Background: a steel adapter sits on the end of a spin coater's shaft and carries the chuck. Two screws, opposite each other, lock it there.

Requirements:

- The adapter has a 17 mm bore, a 38.1 mm outside and two radial M4 threads.
- The shaft has a flat under each thread, 8 mm from the axis, 5.7 mm wide and 8 mm long.
- A close-fitting ring slides over the adapter's outside, so nothing may stand out beyond it.
- Torque is up to 0.35 N m in both directions, at speeds up to 12,000 rpm.
- The pair must not unbalance the spindle.
- It must come out again with a hand tool, and resist solvent vapour.
- Two per machine, 800 a year.

Nothing here calls for a special part, so this is a standard ISO 4026 set screw, M4 × 10, in 316 stainless. The blank is cold-headed with its socket.

From the flat at 8 mm, a 10 mm screw ends at radius 18. The adapter's outside is at 19.05, so the screw lies about 1 mm below the surface and the ring slides over it.

The tip is flat. The 0.48 mm chamfer drawn here leaves about 3 mm of contact, the standard's own point 2.5 mm at most. Either stays inside the 5.7 mm flat and doesn't raise a burr on the shaft as a cup point would. With a friction of 0.15, each screw needs 0.35 / (2 × 0.15 × 0.008) = 146 N of clamping to carry the torque, which is little for an M4. As the torque reverses, both screws go in with a removable grade of thread locker, which keeps them from working loose and still lets a hand key undo them.

The 2 mm hexagon socket is 3.9 mm deep. Two equal screws facing each other balance out.

The part in FreeCAD (millimetres):

```python
"""Set screw."""

import math

import FreeCAD as App
import Part
from FreeCAD import Vector

SET_SCREW = (4, 10)


def hexagon(flats, z, amount):
    radius = flats / 2 / math.cos(math.radians(30))
    points = [
        Vector(
            radius * math.cos(math.radians(60 * i)),
            radius * math.sin(math.radians(60 * i)),
            z,
        )
        for i in range(6)
    ]
    profile = Part.Face(Part.makePolygon(points + points[:1]))
    return profile.extrude(Vector(0, 0, amount))


def shank(d, length):
    return Part.makeCylinder(d / 2, length, Vector(0, 0, -length))


def make_set_screw(d, length):
    screw = shank(d, length)
    bottom_edge = min(screw.Edges, key=lambda e: e.CenterOfMass.z)
    screw = screw.makeChamfer(0.12 * d, [bottom_edge])
    depth = 0.39 * length
    return screw.cut(hexagon(d / 2, -depth, depth))


result = make_set_screw(*SET_SCREW)
Part.show(result)
```
